Culture is drawn out of our 4 L bioreactor through a tube in the lid, and I'd like you to design that tube. We need 300 a year.

Heights are from the lid's top face. The tube is pushed in from above through a fitting with a 6.2 mm bore, where an O-ring made for a 6 mm tube seals on it at -12. A clamping ferrule grips it between 10 and 17, under a nut that ends at 19. The tube must slide a few millimetres for adjustment.

A silicone hose of 5 mm bore goes on the upper end. The vessel's glass floor is about 381 mm below the datum, and nothing hard may touch it, but nearly all of the culture has to come out. Inside pressure is 0.5 bar. It is steamed at 121 °C.

The tube should be able to pass right through a 6 mm O-ring, so no feature may be larger than the tube itself. The barbs are therefore cut into it: two 6 mm crests on a 5.4 mm neck, which stretch the 5 mm hose by 20%.

It is 6 x 1 mm 316L tube, cut to length, turned at both ends and electropolished. The cuts are 0.3 mm deep and leave 0.7 mm of wall.

The top stands at 37 mm. The barbed end takes 14 mm, which leaves 4 mm of plain tube above the nut for lowering it. At 364 mm long, the tube ends 54 mm above the floor. A piece of soft hose covers the rest, so in use only silicone touches the glass. Three grooves, 1 mm wide, hold that hose. A short taper on the lower end leads it on, and leads the tube through the O-ring without cutting it. The grooves pass through the O-ring too, and square edges can nick it, so theirs are rounded to 0.2 mm.

The part in CadQuery (millimetres):

```python
"""Harvest tube. Z = 0 is its top end, which stands 37 mm above the lid's top face."""

import cadquery as cq

BARB, BARB_PITCH = (2, 3, 4.5), 6  # from the tip to the ends of its lead-in, crest and back
TUBE_D = 6
TUBE_WALL = 1
TUBE_L = 364
TUBE_NECK, TUBE_BARB_L, TUBE_LEAD = 5.4, 14, 0.8  # for hose of 5 bore
HOSE_GROOVES, HOSE_GROOVE_W = (6, 8, 10), 1  # hold a hose that reaches the vessel's floor
HOSE_GROOVE_ROUND = 0.2  # spares the O-ring through which the grooves pass


def section(*points):
    """The half section through (radius, height) points."""
    return cq.Workplane("XZ").polyline(points).close()


def barbs(crest, neck, top, count):
    tips = [top - k * BARB_PITCH for k in reversed(range(count))]
    return [p for tip in tips for p in ((neck / 2, tip - BARB[2]), (crest / 2, tip - BARB[1]), (crest / 2, tip - BARB[0]), (neck / 2, tip))]


def make_ring(outer, bore, height):
    return cq.Workplane("XY").circle(outer / 2).circle(bore / 2).extrude(height)


def make_sample_tube():
    r, bore = TUBE_D / 2, TUBE_D / 2 - TUBE_WALL
    half = section((bore, -TUBE_L), (TUBE_NECK / 2, -TUBE_L), (r, TUBE_LEAD - TUBE_L), (r, -TUBE_BARB_L), (TUBE_NECK / 2, BARB[0] - TUBE_BARB_L),
                   *barbs(TUBE_D, TUBE_NECK, 0, 2), (bore, 0))
    return half.revolve(360, (0, 0, 0), (0, 1, 0))


tube = make_sample_tube()
for height in HOSE_GROOVES:
    tube = tube.cut(make_ring(2 * TUBE_D, TUBE_NECK, HOSE_GROOVE_W).translate((0, 0, height - TUBE_L)))
groove_edges = [e for e in tube.edges("%CIRCLE").vals() if abs(e.radius() - TUBE_D / 2) < 1e-6
                and HOSE_GROOVES[0] - HOSE_GROOVE_W < e.Center().z + TUBE_L < HOSE_GROOVES[-1] + 2 * HOSE_GROOVE_W]
tube = tube.newObject(groove_edges).fillet(HOSE_GROOVE_ROUND)

result = tube
```
